Rain must stay out of a drone's battery bay, under a hatch that is opened by hand for every charge. Please design the seal, 20 a year.

All sizes are half widths from the oval's centre, first to the side and then to the end. The bay's opening is 165 × 318 mm, and the flat ledge round it reaches 215 × 415 mm. The hatch's flange lies over the ledge from 176 × 340 to 208 × 401 mm. Closed, it leaves 2 mm to fill.

Four M5 thumb screws, at ±145 mm across and ±245 mm along, pull the flange down. They go into threaded inserts in the ledge, open at the bottom, whose heads are 7.9 mm across and stand 0.6 mm proud. Hand force has to be enough. The seal stays on the ledge when the hatch is off.

The screws stand in the middle of the flange, so a seal inside or outside them would have to be narrow. I let it run round them instead: an oval ring from 184 × 355 to 202 × 390 mm, with the four screws inside its width. Water that creeps down a screw would still have foam on both sides, but the insert under it is open, and along the thread the water could drip onto the batteries. The ring alone can't stop that, so each screw has a rubber washer under its head, 15 mm across and 1 mm thick, with a 5 mm hole. The head presses it onto the flange and shuts the way to the thread. The washers are glued to the flange, so none is lost when the hatch comes off. The model still lacks them: the program draws only the ring, so four washers must be ordered with each one. They take 1 mm of the 4.8 mm of thread that each screw has in its insert; the 3.8 mm left is enough for hand force.

The ring is soft foam sheet, 3 mm thick, squeezed by a third to fill the 2 mm. Fingers can do that with four screws.

The screw holes are 9 mm. They clear the inserts' 7.9 mm heads, so the foam lies flat on the ledge and isn't propped up at the very places where it is pressed hardest. The ring keeps 6 mm inside the flange's edge at the sides. A laser cuts it in one piece, with no joint to open and no die to buy. Glue holds it to the ledge.

CAD program (CadQuery, mm):

```python
"""Hatch gasket."""

import cadquery as cq

BODY_A, BODY_B = 425, 820  # half width and half length at the shoulder
OVAL = BODY_B / BODY_A
HATCH_GASKET_A = (202, 184)
HATCH_GASKET_T = 3
HATCH_SCREW_AT = (145, 245)  # a rubber washer under each head keeps water off the thread
CLEAR = {3: 3.2, 4: 4.5, 5: 5.5, 6: 6.6, 8: 9, 10: 11}
CORNERS = ((1, 1), (-1, 1), (-1, -1), (1, -1))


def four(x, y):
    return [(i * x, j * y) for i, j in CORNERS]


HATCH_SCREWS = four(*HATCH_SCREW_AT)


def make_hatch_gasket():
    """Drawn free; it goes round the screws, with foam on both sides of each hole."""
    outer, inner = HATCH_GASKET_A
    profile = (
        cq.Sketch()
        .ellipse(outer, outer * OVAL)
        .ellipse(inner, inner * OVAL, mode="s")
        .push(HATCH_SCREWS)
        .circle(CLEAR[8] / 2, mode="s")
        .reset()
    )
    return cq.Workplane("XY").placeSketch(profile).extrude(HATCH_GASKET_T)


result = make_hatch_gasket()
```
